This part holds a camera beside a robot's tool and houses three M8 push buttons for teaching, 8 mm deep behind the panel; people also pull the arm by the camera, so allow 100 N at its front, 62 mm ahead of the tool face. With z forward from the tool face and x outward from the tool axis, it sits on a 65.4 mm round body with M4 screws from inside at z = -29 and -45, a 7.5 mm cable hole at -37 and a 3 mm dowel at -20. At z = -8 it meets the camera's carrier and cover, 67 mm wide from x = 44 to 102, with M2.5 posts at x = 91, y = ±19.5 and x = 53.5, y = ±13.5, and M3 screws at x = 54, y = ±24; splashes occur, and we build 1,000 a year.

A rounded, hollow shape that people pull on suits a casting, so I use A356, cast in a metal die, then milled and painted. Sheet metal would need several joints to seal.

A neck 23 mm wide flares to a 34 mm saddle on the round body. Pulled outward at the front, it tips about its rear edge at z = -51: 100 N x 113 mm = 11.3 Nm, or about 480 N in the more heavily loaded M4 screw. The cable enters between the two screws, and the dowel fixes the angle.

The walls are about 4 mm thick, or 3 mm in the shallow panel on each flank, with lugs inside for the post and cover threads. Two buttons sit in one flank, where a flat inner face leaves about 3 mm of wall under their seats, and the third in the tail. Each has a flat 12 mm spot face, so its seal lies flat on the curved skin.

The part in FreeCAD (millimetres):

```python
"""Camera base. Origin: centre of the tool face, z forward, x outward."""

import math
import FreeCAD as App
import Part
from FreeCAD import Vector

HAND = 56                 # joint behind the round body to the tool face
CAST_STOCK = 1.5
PITCH = {2: 0.4, 2.5: 0.45, 3: 0.5, 4: 0.7, 5: 0.8, 6: 1}
TAP_RUN_OUT = 3           # pitches drilled past a thread
KEY_PLAY = 0.05
SMALL_SCREW = 2.5
SKIN = 32.7               # the round body's radius
DOWEL = (3, 8)
BUTTON_THREAD = 8
BUTTON_SPOT = 12
# places of the neck's screws, cable and dowel: from the joint behind the round body, minus toward the tool; neck_place turns them into z from the tool face
NECK_SCREWS = (-27, -11)
NECK_CABLE = -19
NECK_HOLE = 7.5
NECK_DOWEL = -36
POD_SEAM = -8
POD_WIDEST = -15
POD_CROWN, POD_FLANK = 3.6, 4.2        # radii of top and sides, in half-widths
POD_WAIST = (POD_SEAM, 44.2, 102.4, 33.7, 15.5)
POD_TAIL = [(POD_WIDEST, 44, 102.6, 33.9, 15.7), (-26, 44.4, 101.4, 32.9, 15.7), (-37, 45, 99, 31, 15.5),
            (-47, 46.7, 94.6, 27.3, 14.5), (-55, 49.7, 88.6, 22, 12.5), (-60, 53.5, 82.6, 16, 10), (-62, 58, 77.5, 11, 7)]
POD_ROOM = [(-22, 44.4, 101.8, 33.3, 15.7), (-36, 45.3, 98.8, 30.9, 15.5), (-47, 47.3, 93.8, 26.6, 14.5), (-56, 51, 86.5, 20, 11.5)]
TAIL_WALL = 4
PANEL = 1.2
PANEL_X = (63, 89)
PANEL_Z = -16
POD_POSTS = [(91, 19.5), (91, -19.5), (53.5, 13.5), (53.5, -13.5)]
POD_SCREWS = [(54, 24), (54, -24)]
NECK_WIDTH, NECK_FOOT, NECK_END = 11.5, 17, -51
TEACH_AT, TEACH_PITCH, TEACH_LEAN, TEACH_WALL, TEACH_TAIL = (76, 30.9, -24), 13.2, 11, 3.2, (68, 0, -60.9)      # teaching buttons in the far panel and the tail
UP, DOWN, OUTWARD = Vector(0, 0, 1), Vector(0, 0, -1), Vector(1, 0, 0)


def drill(points, way, diameter, depth):
    return [Part.makeCylinder(diameter / 2, depth, point, way) for point in points]


def tap(points, way, thread, depth):
    return (drill(points, way, thread, depth)
            + drill(points, way, thread - PITCH[thread], depth + TAP_RUN_OUT * PITCH[thread]))


def fillet_circle(first, second, radius):
    """The circle that rounds the corner between two others; circles are (x, y, r)."""
    a, b, span = first[2] - radius, second[2] - radius, math.dist(first[:2], second[:2])
    along = (a * a - b * b + span * span) / (2 * span)
    across = math.copysign(math.sqrt(a * a - along * along), a * b)
    x, y = (second[0] - first[0]) / span, (second[1] - first[1]) / span
    return first[0] + along * x - across * y, first[1] + along * y + across * x, radius


def arc_outline(z, circles, radius):
    """Arcs of these circles in turn, anticlockwise, each joined to the next by a round."""
    chain = [c for first, second in zip(circles, circles[1:] + circles[:1])
             for c in (first, fillet_circle(first, second, radius))]

    def bearing(a, b):
        side = math.copysign(1, a[2] - b[2])
        return math.degrees(math.atan2(side * (b[1] - a[1]), side * (b[0] - a[0])))

    edges = []
    for before, circle, after in zip(chain[-1:] + chain, chain, chain[1:] + chain[:1]):
        start = bearing(circle, before)
        end = start + (bearing(circle, after) - start) % 360
        edges.append(Part.makeCircle(circle[2], Vector(circle[0], circle[1], z), UP, start, end))
    return Part.Wire(edges)


def pod_circles(row, inset):
    """Top, left side, bottom and right side of the pod."""
    _, bottom, top, half, _ = row
    crown, flank, middle = POD_CROWN * half, POD_FLANK * half, (bottom + top) / 2 - 1
    return (top - crown, 0, crown - inset), (middle, half - flank, flank - inset), (bottom + crown, 0, crown - inset), (middle, flank - half, flank - inset)


def pod_outline(row, inset=0):
    """The pod's section."""
    return arc_outline(row[0], pod_circles(row, inset), row[4] - inset)


def row_at(z, first, second):
    share = (z - first[0]) / (second[0] - first[0])
    return tuple(a + (b - a) * share for a, b in zip(first, second))


def neck_outline(z, inset=0):
    """The neck flares into a saddle on the round body."""
    half, foot, heel = NECK_WIDTH - inset, NECK_FOOT - inset, 26 + inset
    flare = NECK_FOOT - NECK_WIDTH
    start, end = 29.6 + inset / 2, 38
    chord = math.hypot(end - start, foot - half)
    rise = 2 * flare - math.sqrt((2 * flare) ** 2 - (chord / 2) ** 2)
    x = (start + end) / 2 + rise * (foot - half) / chord
    y = (foot + half) / 2 + rise * (end - start) / chord
    left = [Vector(start, foot, z), Vector(heel, foot, z), Vector(heel, -foot, z), Vector(start, -foot, z)]
    right = [Vector(end, -half, z), Vector(49, -half, z), Vector(49, half, z), Vector(end, half, z)]
    edges = [Part.LineSegment(a, b).toShape() for a, b in zip(left, left[1:])]
    edges.append(Part.Arc(left[-1], Vector(x, -y, z), right[0]).toShape())
    edges += [Part.LineSegment(a, b).toShape() for a, b in zip(right, right[1:])]
    edges.append(Part.Arc(right[-1], Vector(x, y, z), left[0]).toShape())
    return Part.Wire(edges)


def smooth_loft(outlines):
    return Part.makeLoft(outlines, True, False, False, 8)


def camera_base_blank():
    rim = row_at(POD_SEAM + CAST_STOCK, POD_TAIL[0], POD_WAIST)
    left, right = PANEL_X
    shoulder, foot = PANEL_Z - (right - left) / 2, PANEL_Z - 80
    a, b = Vector(left, -40, shoulder), Vector(left, -40, foot)
    c, d = Vector(right, -40, foot), Vector(right, -40, shoulder)
    slot = Part.Wire([
        Part.LineSegment(a, b).toShape(),
        Part.LineSegment(b, c).toShape(),
        Part.LineSegment(c, d).toShape(),
        Part.Arc(d, Vector((left + right) / 2, -40, PANEL_Z), a).toShape(),
    ])
    panels = Part.Face(slot).extrude(Vector(0, 80, 0))
    panels = panels.cut(smooth_loft([pod_outline((z - 0.5, bottom - 2, top + 2, half - PANEL, corner * 0.7))
                                     for z, bottom, top, half, corner in POD_TAIL]))
    blank = smooth_loft([pod_outline(row) for row in POD_TAIL]).cut(panels)
    blank = blank.fuse(Part.makeLoft([pod_outline(POD_TAIL[0]), pod_outline(rim)], True))
    return blank.fuse(Part.makeLoft([neck_outline(POD_WIDEST), neck_outline(NECK_END, 1.3)], True))


TEACH_FLANK = App.Placement(Vector(*TEACH_AT), App.Rotation(Vector(1, 0, 0), -90 - TEACH_LEAN))
FLANK_OUT = TEACH_FLANK.Rotation.multVec(UP)
TEACH_BUTTONS = [(TEACH_FLANK.Base, FLANK_OUT), (TEACH_FLANK.multVec(Vector(0, TEACH_PITCH, 0)), FLANK_OUT), (Vector(*TEACH_TAIL), DOWN)]      # point, vision, gripper


def round_outline(points, radius, z):
    """Outline at this distance around the points, which run anticlockwise."""
    def side(a, b):
        return math.degrees(math.atan2(a[0] - b[0], b[1] - a[1]))

    edges = []
    for a, b, c in zip(points, points[1:] + points[:1], points[2:] + points[:2]):
        start = side(a, b)
        end = start + (side(b, c) - start) % 360
        x, y = radius * math.cos(math.radians(start)), radius * math.sin(math.radians(start))
        edges.append(Part.LineSegment(Vector(a[0] + x, a[1] + y, z), Vector(b[0] + x, b[1] + y, z)).toShape())
        edges.append(Part.makeCircle(radius, Vector(b[0], b[1], z), UP, start, end))
    return Part.Wire(edges)


def camera_base_room():
    rim = (POD_SEAM + CAST_STOCK, POD_TAIL[0][1] - 0.3, POD_TAIL[0][2] + 0.3, POD_TAIL[0][3] + 0.3, POD_TAIL[0][4])
    cores = [[(x, y), (x + 8, y * 1.4)] for x, y in POD_POSTS[:2]]
    for x, y in POD_POSTS[2:]:
        x, y = x - 4.2, y * 1.85
        w, h = 18 / 2 - 3.5, 30 / 2 - 3.5
        cores.append([(x - w, y - h), (x + w, y - h), (x + w, y + h), (x - w, y + h)])
    draft = 55 * math.tan(math.radians(1.5))
    lugs = [Part.makeLoft([round_outline(core, 3.5, rim[0]), round_outline(core, 3.5 + draft, rim[0] - 55)], True)
            for core in cores]
    room = Part.makeLoft([pod_outline(row, TAIL_WALL) for row in (rim, *POD_ROOM)], True, True)
    room = room.cut(lugs)
    beyond = Part.makeBox(200, 200, 100, Vector(-100, -100, -TEACH_WALL))
    return room.cut(beyond.transformed(TEACH_FLANK.toMatrix()))


def neck_place(z):
    """Start of a hole in the neck, 1 inside the round body's skin."""
    return Vector(SKIN - 1, 0, -HAND - z)


base = camera_base_blank().cut(camera_base_room())
base = base.cut(Part.makeBox(200, 200, 50, Vector(-50, -100, POD_SEAM)))
base = base.cut(Part.makeCylinder(SKIN, HAND, Vector(0, 0, 0), DOWN))

holes = tap([Vector(*at, POD_SEAM) for at in POD_POSTS], DOWN, SMALL_SCREW, 5)
holes += tap([Vector(*at, POD_SEAM) for at in POD_SCREWS], DOWN, 3, 6.5)
holes += tap([neck_place(z) for z in NECK_SCREWS], OUTWARD, 4, 1 + 8)
holes += drill([neck_place(NECK_CABLE)], OUTWARD, NECK_HOLE, 20)
holes += drill([neck_place(NECK_DOWEL)], OUTWARD, DOWEL[0] + KEY_PLAY, DOWEL[1] / 2 + 1.5)
for at, out in TEACH_BUTTONS:
    holes += drill([at], out, BUTTON_SPOT, 3)
    holes += drill([at], out * -1, BUTTON_THREAD, 7)

result = base.cut(holes).removeSplitter()
Part.show(result)
```
